Needed: a plate that closes the inside of a curtain robot's side cover and ties the cover to the body. One design serves both covers, turned half round about z. Datum: body's middle; x outward, y to the rear, z up.

- Cover mouth: a superellipse (exponent 3.8) that narrows from 46.7 × 102.4 mm at x 22.7 to 45.6 × 99.8 mm at x 24.2.
- Fixed to posts ending at x 26, at y ±15, z 13.6 and −27, by 2 × 6 mm tapping screws with heads 3.8 mm wide and 1.6 mm high.
- The body's wall, at x 22.5 and 2.4 thick, has slots 10.4 × 2.8 at z 8 and −32. They take the cover's 25 N vertical pull.
- A 6.5 mm spring stands at x 27.2, 6.8 to one side.
- A slider's shoulder, within 10.8 of the middle, sinks to z 10.8.
- The hanger's arm, screwed to the slider with its inner face at x 23.3, sinks with it to the rear of the shoulder: to z 15.3 at 11 from the middle, and to z 17.8 or higher from 13 outward.
- Latch tabs with their barbs pass at both edges: 12 or more from the middle, within 7.8 of z 0.
- On demand, by thumb, it props the slider: foot underside at z −11.8, inner face at x 24.4, 24 N.
- 200,000 a year.

A flat part with pegs and screw seats suits a two-plate mould, and ABS is springy enough for the prop. The plate is 1.5 mm thick.

Two pegs, 10 × 2.4 mm and 3 mm long, enter the body's slots with 0.2 mm play a side. They carry the 25 N at 25 / (2 × 24) = 0.5 MPa of shear. The screw seats are cups 3.3 mm thick, so the heads sink below the face toward the body.

The prop is a tongue cut free on three sides, 6 mm wide and 16 mm long, with its tip at z −11.8. A thumb pushes it 1.3 mm under the slider's foot. The strain is 1.5 × 1.5 × 1.3 / 16² = 1.1 %, which ABS stands. The spring's load then keeps it there.

The plate ends at z 17.6, below the sinking arm. Its middle is cut down to z 10.6, below the sinking shoulder, and both edges are notched for the barbs. The top corners beside the middle's cut are rounded to a radius of 4 mm, because the arm comes lower than z 17.6 there; this clears it by 0.2 mm. Shallow troughs for the spring lie on both sides of the middle, because the turned plate meets it on the other side.

The part in FreeCAD (millimetres):

```python
"""Inner plate. With the cover off and the hanger drawn up, a thumb presses the tongue in under the slider's foot; the spring's load keeps it there until the hanger is lifted again."""

import math
import FreeCAD as App
import Part
from FreeCAD import Vector

DRAFT = 0.6
PLAY = 0.2  # a side, between mouldings that slide or pass
BOTH = (1, -1)
BODY_W, BODY_D, BODY_H = 69, 54, 114
FULL = 3.8
SEAM_X = 22.5
SMALL_CLEAR = 2.2
COVER_X = SEAM_X + PLAY
COVER_WALL = 1.8
PLATE_T, CUP_D, CUP_BORE, CUP_DEPTH, CUP_FLOOR = 1.5, 6.4, 4.2, 2, 1.3
PLATE_X = COVER_X + PLATE_T
PLATE_SCREWS = [(s * 15, z) for z in (13.6, -27) for s in BOTH]
PEG_ZS, PEG_W, PEG_H, PEG_L = (8, -32), 10, 2.4, 3  # carry the cover's pull into the body's wall
HOLD_AT = 20
CATCH_W = 6
CATCH_L = 16
CATCH_SLIT = 1
TAB_H = 15.6
TAB_BACK = 14
TAB_TRAVEL = 2
VEE = 29
ROD_D, ROD_THIN = 16, 8
OVERTRAVEL = 2.8  # below, more than all play, so that the springs bear on the rod and never on a stop
SLANT = math.cos(math.radians(VEE))
STROKE_DOWN = round((ROD_THIN - ROD_D) / 2 * (1 + 1 / SLANT) - OVERTRAVEL, 1)
BAR_W = 6.6
FOOT_Z = -31.8
FOOT_H = 4
LUG_PITCH = 7.5
LUG_W = LUG_PITCH + BAR_W
LUG_FOOT = 24.5
LUG_PLAY = 0.1
LUG_Y = LUG_PITCH / 2
SHOULDER_H = 2.2  # height of the slider's shoulder
SPRING_X = 27.15
SPRING_Y = 6.8
SPRING_D = 6.5
LEDGE_Z = 39
PLATE_TOP = 17.6
STAY_Z = LUG_FOOT - LUG_PLAY - SHOULDER_H + STROKE_DOWN - PLAY  # the plate's middle ends under the slider's shoulder at its lowest
SPRING_Z = FOOT_Z + FOOT_H


def oval(x, wide, high, start=180, count=48):
    """A superellipse of these half axes, across the x axis."""
    points = []
    for k in range(count):
        angle = math.radians(start + 360 * k / count)
        c, s = math.cos(angle), math.sin(angle)
        r = (abs(c) ** FULL + abs(s) ** FULL) ** (-1 / FULL)
        points.append(Vector(x, wide * r * c, high * r * s))
    curve = Part.BSplineCurve()
    curve.interpolate(Points=points, PeriodicFlag=True, Parameters=[float(k) for k in range(count + 1)])
    return Part.Face(Part.Wire([curve.toShape()]))


def girth(along, half):
    """The size of the section of the cover's inside at that distance from the body's middle, as a share of the largest."""
    return (1 - abs(along / half) ** FULL) ** (1 / FULL)


def spring_ways(sides=BOTH):
    """The room that a hanger spring takes over the whole stroke; the plate has it on both sides, to serve either cover."""
    low = SPRING_Z + STROKE_DOWN - 0.1
    return [Part.makeCylinder(SPRING_D / 2 + PLAY - 0.05, LEDGE_Z - 0.1 - low, Vector(SPRING_X, s * SPRING_Y, low)) for s in sides]


def slab(wide, high, y, z):
    """A block as thick as the plate, centred on y and standing on z."""
    return Part.makeBox(PLATE_T, wide, high, Vector(COVER_X, y - wide / 2, z))


def peg(z):
    """A drafted peg on the plate's outer face, with its end chamfered."""
    end = COVER_X - PEG_L
    wires = []
    for x, inset in ((COVER_X, 0), (end, PEG_L * math.tan(math.radians(DRAFT)))):
        y, h = PEG_W / 2 - inset, PEG_H / 2 - inset
        corners = [Vector(x, -y, z - h), Vector(x, y, z - h), Vector(x, y, z + h), Vector(x, -y, z + h)]
        wires.append(Part.makePolygon(corners + corners[:1]))
    solid = Part.makeLoft(wires, True, True)
    return solid.makeChamfer(0.5, [e for e in solid.Edges if abs(e.CenterOfMass.x - end) < 1e-4])


share = girth(PLATE_X, BODY_W / 2 - COVER_WALL)
mouth = LUG_Y + LUG_W / 2 + PLAY
along_x = Vector(1, 0, 0)

outline = oval(COVER_X, (BODY_D / 2 - COVER_WALL) * share - PLAY, (BODY_H / 2 - COVER_WALL) * share - PLAY)
plate = outline.extrude(along_x * PLATE_T)
plate = plate.cut(slab(BODY_D, BODY_H, 0, PLATE_TOP))
for s in BOTH:
    tab_h = TAB_H + 3 * PLAY
    tab = slab(20, tab_h, s * (TAB_BACK - TAB_TRAVEL - PLAY + 10), -tab_h / 2)
    tab = tab.makeFillet(0.3, [e for e in tab.Edges if abs(e.Length - PLATE_T) < 1e-4])
    plate = plate.cut(tab)
plate = plate.cut(slab(2 * mouth, BODY_H, 0, STAY_Z))
corners = [Vector(COVER_X + PLATE_T / 2, s * mouth, PLATE_TOP) for s in BOTH]
plate = plate.makeFillet(
    PLATE_SCREWS[0][0] - mouth,
    [e for e in plate.Edges if any(e.CenterOfMass.distanceToPoint(p) < 1e-3 for p in corners)],
)
catch_z = FOOT_Z + HOLD_AT - CATCH_L
slit = slab(CATCH_W + 2 * CATCH_SLIT, CATCH_L + CATCH_SLIT, 0, catch_z).cut(slab(CATCH_W, CATCH_L, 0, catch_z))
plate = plate.cut(slit)
for way in spring_ways():
    plate = plate.cut(way)

cup_h = CUP_DEPTH + CUP_FLOOR - PLATE_T
cup_r = CUP_D / 2 + 0.1
cups = [
    Part.makeCone(cup_r, cup_r - cup_h * math.tan(math.radians(3)), cup_h, Vector(PLATE_X, y, z), along_x)
    for y, z in PLATE_SCREWS
]
plate = plate.multiFuse([peg(z) for z in PEG_ZS] + cups).removeSplitter()
for y, z in PLATE_SCREWS:
    base = Vector(COVER_X, y, z)
    plate = plate.cut(Part.makeCylinder(CUP_BORE / 2, CUP_DEPTH, base, along_x))
    plate = plate.cut(Part.makeCylinder(SMALL_CLEAR / 2, 2 * CUP_DEPTH, base, along_x))

result = plate
Part.show(result)
```
